Attendants reach a pool robot's filters through this lid, and the pumps blow out through it. Origin: robot's middle, on the floor; y forward.
- Opening in the shell: 302 mm wide at most, y -193 to 176, with a ledge 3.4 mm below the surface that ends at y 150, as the lid's front edge swings down beyond it. The surface must run on from the shell; its middle line is at z 304, 326, 288 and 257 at y -150, -30, 125 and 175.
- Hinge: 3 mm pins along x at y 168, z 256, in shell lugs at x ±73.5 to ±81.5; opens 100°.
- Outlet ducts, 70 mm bore, at y -112 and 77.
- Filter tops at z 252.5, at (±92, ±86), may rise 2 mm at most.
- A hand latch slides 5 mm on a flat at z 296, on 6 mm pegs at (±22, -176); its 5 mm spring pushes rearward from y -164.
- Straps screwed on at (±46.5, 50).
- Sun, pool water; 3,000 a year.

The outside is given by the shell, so the work lies underneath. I keep a 3 mm skin, which sits on the ledge with 0.4 mm to spare, and raise a hump round the rear outlet so its rim stands clear of the curved surface.

Injection moulding in ASA gives that shape with its fittings, and ASA keeps its colour in the sun. Four hollow posts, 14 mm across, end 1 mm above the filter tops: with the lid shut the filters can't leave their seats, and nobody has to fasten them.

The hinge knuckles are 7.2 mm round and 12 mm long, just outboard of the shell's lugs. Each has a slit through which its core pin leaves the mould. The latch runs in two slots, 6.6 x 11.3 mm, which let its pegs travel the 5 mm. A small tab backs its spring, and two bosses take the strap screws.

The model, in CadQuery:

```python
"""Lid."""

import math
import cadquery as cq

WALL, DRAFT = 3, 1
SLIM_DRAFT = 0.6
FINE_DRAFT = 0.52
RIB_COVE = 0.8
GAP = 0.5  # between covers
PILOT = {4.2: 3.2, 3.5: 2.7, 2.9: 2.2}  # thread-forming screws
BOSS = {4.2: 8.5, 3.5: 7.5, 2.9: 6}
SIDES = (-1, 1)
SKIN = [
    (-250, 250, 118, 287, 287, 287, 287, 286, 285, 286, 285),
    (-195, 251, 124, 293, 293, 292, 291, 288, 286, 289, 288),
    (-150, 251, 132, 304, 302, 297, 296, 292, 287, 292, 290),
    (-100, 252, 142, 322, 317, 304, 303, 298, 289, 295, 292),
    (-30, 252, 146, 326, 320, 308, 307, 301, 289, 296, 291),
    (30, 252, 143, 319, 314, 304, 304, 298, 286, 293, 288),
    (80, 252, 134, 307, 303, 296, 297, 291, 279, 288, 282),
    (125, 252, 122, 288, 286, 281, 284, 279, 269, 279, 273),
    (175, 251, 110, 257, 257, 256, 256, 254, 250, 262, 258),
    (208, 249, 106, 232, 232, 232, 232, 231, 230, 243, 241),
    (226, 246, 106, 207, 207, 207, 207, 207, 207, 218, 217),
    (238, 243, 106, 178, 178, 178, 178, 178, 178, 184, 184),
]
LID_LINES = (0, 0.24, 0.47, 0.68, 0.85, 1)  # where the first six heights lie, as shares of the valley's x
SHOULDER_X, SHOULDER_DROP, SKIN_FOOT, WIDEST_Z = 205, 44, 110, 195
LID_EDGE = [(112, -192, 30), (147, -120, 200), (150, 30, 300), (133, 115, 200), (109, 174.5, 6)]
HINGE_X = 88
HINGE_Y = 168
HINGE_Z = 256
KNUCKLE_R = 3.6
KNUCKLE = 12
HINGE_PIN = 3
HINGE_LUG = (HINGE_X - KNUCKLE / 2 - GAP - 8, HINGE_X - KNUCKLE / 2 - GAP)  # the shell's lug lies inboard of the lid's knuckle
STAY_AT = (46.5, 50)
STAY_TOP = 291.5
OUTLETS = {"rear": (-112, 327, 12), "front": (77, 308, -19)}  # y, z, tilt
OUTLET_D = 70
LATCH_Z = 296
LATCH_Y = -162
LATCH_HALF = 41
LATCH_TRAVEL = 5
LATCH_PEGS, BOLT_Z = (22, -176), 287
FILTER_X = 92
FILTER_Y = 86
ELEMENT_LENGTH = 201
SPOUT_TOP = 44
FLAP_THICK = 1.5
ELEMENT_Z = SPOUT_TOP + WALL + FLAP_THICK
FILTER_TOP = ELEMENT_Z + ELEMENT_LENGTH


def slope(degrees):
    return math.tan(math.radians(degrees))


def outline(z, inset):
    """The lid's edge at height z, a closed wire of lines and arcs, moved inward by inset."""
    corners = LID_EDGE + [(-x, y, r) for x, y, r in reversed(LID_EDGE)]
    spots = [cq.Vector(x, y, z) for x, y, _ in corners]
    turns = []
    for k, spot in enumerate(spots):
        before = (spot - spots[k - 1]).normalized()
        after = (spots[(k + 1) % len(spots)] - spot).normalized()
        at = spot + cq.Vector(0, 0, 1).cross(before + after) * (inset / (1 + before.dot(after)))
        r = corners[k][2] - inset
        half = math.acos(before.dot(after)) / 2
        turns.append((
            at - before * (r * math.tan(half)),
            at + (after - before).normalized() * (r / math.cos(half) - r),
            at + after * (r * math.tan(half)),
        ))
    edges = []
    for turn, following in zip(turns, turns[1:] + turns[:1]):
        edges += [cq.Edge.makeThreePointArc(*turn), cq.Edge.makeLine(turn[-1], following[0])]
    return cq.Wire.assembleEdges(edges)


def prism(x0, x1, y0, y1, start, end, draft):
    """A rectangle drawn from start to end; a positive draft narrows it toward the end."""
    width, depth = x1 - x0, y1 - y0
    change = 2 * abs(end - start) * slope(draft)
    return (
        cq.Workplane(origin=((x0 + x1) / 2, (y0 + y1) / 2, start))
        .rect(width, depth)
        .workplane(offset=end - start)
        .rect(width - change, depth - change)
        .loft(ruled=True)
    )


def block(x0, x1, y0, y1, z0, z1):
    return cq.Workplane(origin=(x0, y0, z0)).box(x1 - x0, y1 - y0, z1 - z0, centered=False)


def rod(d, start, end, at, draft):
    """A round of diameter d at start; a positive draft narrows it toward the end."""
    length = end - start
    return cq.Workplane(obj=cq.Solid.makeCone(d / 2, d / 2 - length * slope(draft), length, cq.Vector(*at, start), cq.Vector(0, 0, 1)))


def boss(screw, start, end, at):
    """A boss for a thread-forming screw, from its free end to its root."""
    return rod(BOSS[screw], start, end, at, -SLIM_DRAFT)


def pilot(screw, start, end, at):
    return rod(PILOT[screw] + 0.1, start, end, at, FINE_DRAFT)


def boss_roots(part):
    """The sharp inside corners that run right round a boss or a ring."""
    solid = part.solids().val()

    def is_root(edge):
        if not edge.IsClosed():
            return False
        middle = edge.positionAt(0.5)
        faces = edge.ancestors(solid, "Face").Faces()
        first, last = faces[0].normalAt(middle), faces[-1].normalAt(middle)
        return first.cross(last).Length > 0.7 and solid.isInside(middle + (first - last) * 0.1)

    return part.edges().filter(is_root)


def both(shape):
    return shape.mirror("YZ", union=True)


def skin_row(y):
    """The row of SKIN at y, on smooth curves that never overshoot the given rows."""
    k = min(max(sum(row[0] <= y for row in SKIN) - 1, 0), len(SKIN) - 2)
    rates = [[(q - p) / (b[0] - a[0]) for p, q in zip(a, b)] for a, b in zip(SKIN, SKIN[1:])]
    ways = [rates[0], *([2 * p * q / (p + q) if p * q > 0 else 0 for p, q in zip(a, b)] for a, b in zip(rates, rates[1:])), rates[-1]]
    h = SKIN[k + 1][0] - SKIN[k][0]
    t = (y - SKIN[k][0]) / h
    return [(1 + 2 * t) * (1 - t) ** 2 * a + t * (1 - t) ** 2 * h * p + t * t * (3 - 2 * t) * b + t * t * (t - 1) * h * q
            for a, b, p, q in zip(SKIN[k], SKIN[k + 1], ways[k], ways[k + 1])]


def skin_section(y, inset):
    """The outline across the body at y, inset below the skin."""
    _, half, valley, *heights = skin_row(y)
    falls = [b - a for a, b in zip(skin_row(y - 0.5)[3:], skin_row(y + 0.5)[3:])]
    xs = [valley * share for share in LID_LINES] + [valley + 0.42 * (SHOULDER_X - valley), SHOULDER_X]
    top = [cq.Vector(x, y, z - inset * math.hypot(1, fall)) for x, z, fall in zip(xs, heights, falls)]

    def side(z):
        return cq.Vector(half - inset + (WIDEST_Z - z) * slope(1.5), y, z)

    def flip(p):
        return cq.Vector(-p.x, p.y, p.z)

    eaves = cq.Vector(1, 0, -0.1)
    knee = side(heights[-1] - SHOULDER_DROP - 0.3 * (heights[-1] - top[-1].z))
    knots = [146 * share for share in LID_LINES] + [173, SHOULDER_X]
    roof = cq.Edge.makeSpline(
        [*map(flip, top[:0:-1]), *top],
        tangents=[cq.Vector(1, 0, 0.1), eaves],
        parameters=[-u for u in knots[:0:-1]] + knots,
        scale=False,
    )
    flank = [
        cq.Edge.makeBezier([top[-1], top[-1] + eaves * (0.62 * (knee.x - SHOULDER_X)), side(knee.z + 0.5 * (top[-1].z - knee.z)), knee]),
        cq.Edge.makeLine(knee, side(SKIN_FOOT)),
    ]
    floor = cq.Edge.makeLine(side(SKIN_FOOT), flip(side(SKIN_FOOT)))
    return cq.Wire.assembleEdges([roof, *flank, floor, *(edge.mirror("YZ") for edge in flank[::-1])])


def skin(inset=0.0):
    stations = [*range(-250, 150, 25), 150, 172, 191, 206, 218, 227, 233, 238]
    return cq.Workplane(obj=cq.Solid.makeLoft([skin_section(y, inset) for y in stations]))


def hinge_barrel(x0, x1, d=2 * KNUCKLE_R):
    return cq.Workplane("YZ", origin=(x0, HINGE_Y, HINGE_Z)).circle(d / 2).extrude(x1 - x0)


def hinge_notch():
    return block(HINGE_LUG[0] - GAP, HINGE_LUG[1] + GAP, HINGE_Y - KNUCKLE_R - 3, 190, 235, 270)


def outlet_hump(inset):
    y, z, tilt = OUTLETS["rear"]
    foot = cq.Workplane(origin=(0, y + 44, 294 - inset / 2)).ellipse(60 - inset, 92 - 1.5 * inset)
    rim = cq.Workplane(origin=(0, y, z - inset)).transformed(rotate=(tilt, 0, 0)).circle(OUTLET_D / 2 + 5.5 - 0.8 * inset)
    return cq.Workplane(obj=cq.Solid.makeLoft([foot.val(), rim.val()], True))


def lid_form(inset=0.0):
    """All that lies under the lid's face, or under a face inset below it."""
    recess_x = LATCH_HALF + 2 + inset
    pad_x = (LATCH_HALF + 2 - inset) * 0.98
    recess = prism(-recess_x, recess_x, -210, LATCH_Y + LATCH_TRAVEL + 0.5 + inset, LATCH_Z - inset, 330, -2)
    pad = prism(-pad_x, pad_x, -210, -170, LATCH_Z - inset, 280, -10)
    return skin(inset).union(outlet_hump(inset)).cut(recess).union(pad)


inner, outer = HINGE_X - KNUCKLE / 2, HINGE_X + KNUCKLE / 2
edge_form = cq.Solid.makeLoft([outline(230, -55 * slope(DRAFT)), outline(345, 60 * slope(DRAFT))], True)
lid = lid_form().intersect(cq.Workplane(obj=edge_form)).cut(lid_form(WALL))

for y, z, _ in OUTLETS.values():
    lid = lid.cut(rod(OUTLET_D, z - 25, z + 25, (0, y), -DRAFT))
x, y = LATCH_PEGS
slot = (
    cq.Workplane(origin=(x, y + LATCH_TRAVEL / 2, 295))
    .box(6.6, 6.3 + LATCH_TRAVEL, 10)
    .edges("|Z")
    .fillet(3.1)
)
lid = lid.cut(both(slot)).cut(both(hinge_notch()))

# knuckles, whose outer ends stand a little proud of the face, each with a slit through which its core pin leaves
root_form = skin(WALL / 3)
web = block(inner, outer, HINGE_Y - KNUCKLE_R, HINGE_Y + KNUCKLE_R, HINGE_Z, 270).intersect(root_form)
lid = lid.union(both(hinge_barrel(inner, outer).union(web)))
lid = lid.cut(both(hinge_barrel(inner, outer, HINGE_PIN - 0.05)))
lid = lid.cut(both(block(outer, outer + 14, HINGE_Y - 1.8, HINGE_Y + 1.8, 245, 270)))

# posts that keep the filters on their seats, bosses for the stays, and the seat of the latch spring
for s in SIDES:
    at = (FILTER_X, s * FILTER_Y)
    post = rod(14, FILTER_TOP + WALL + 1, 320, at, -SLIM_DRAFT).cut(rod(10.6, FILTER_TOP, 320, at, SLIM_DRAFT))
    lid = lid.union(both(post.intersect(root_form)))
lid = lid.union(both(boss(4.2, STAY_TOP, 320, STAY_AT).intersect(root_form)))
lid = boss_roots(lid).fillet(RIB_COVE)
lid = lid.cut(both(pilot(3.5, STAY_TOP, STAY_TOP + 12, STAY_AT)))
lid = lid.union(prism(-2.7, 2.7, LATCH_Y - 2, LATCH_Y, BOLT_Z + 0.3, LATCH_Z - 1, -DRAFT))

result = lid
```
